Hot exhaust from a 320 kW diesel has to be led from the silencer out above an excavator's hood and thrown rearward, away from the cab and the cameras on its roof. The silencer's upright outlet, 120 mm outside and 92 mm inside, is the datum; the hood lies 200 mm above it, with a slot 120 mm wide that runs from 60 mm ahead of the outlet's axis to 210 mm behind. Engine and silencer rock on rubber mounts while the hood stands still, the hood must lift straight off, rain and washing reach the part, and 100 are made a year.

Rocking and lifting decide the shape: whatever passes the hood has to stay inside the slot when seen from above. A tube of 100 mm leaves 10 mm on each side of it. With a 4 mm wall its bore is 92 mm, flush with the outlet, and the outlet's rim leaves a 10 mm ledge all round for the weld.

The tube rises straight, turns 45 degrees rearward on a 150 mm radius, and ends with its centre 400 mm up and 150 mm back. Its rearmost edge is then 185 mm behind the axis, 25 mm short of the slot's end, so the hood lifts over it. The mouth opens 200 mm above the hood.

One bend in plain tube needs no mitre and no seam. Paint would burn off here and mild steel would rust, so it is stainless 304, left bare. The tilted mouth has no flap, so some rain gets in while the engine stands.

The part in CadQuery (millimetres):

```python
"""Exhaust stack, drawn from the middle of the outlet's rim: x runs rearward, y up and z across."""

import math
import cadquery as cq

WALL_T = 4
STACK_D = 100
STACK_PATH = [(0, 0), (0, 250, 150), (150, 400)]


def polar(r, angle, centre=(0, 0)):
    return centre[0] + r * math.cos(math.radians(angle)), centre[1] + r * math.sin(math.radians(angle))


def heading(a, b):
    return math.degrees(math.atan2(b[1] - a[1], b[0] - a[0]))


start, bend, end = STACK_PATH
heading_in, heading_out = heading(start, bend), heading(bend, end)
# distance from the corner to where the bend starts and ends
setback = bend[2] * math.tan(math.radians(abs(heading_out - heading_in) / 2))

path = (
    cq.Workplane("XY")
    .moveTo(*start)
    .lineTo(*polar(-setback, heading_in, bend))
    .tangentArcPoint(polar(setback, heading_out, bend), relative=False)
    .lineTo(*end)
)

result = (
    cq.Workplane("ZX")
    .circle(STACK_D / 2)
    .circle(STACK_D / 2 - WALL_T)
    .sweep(path)
)
```
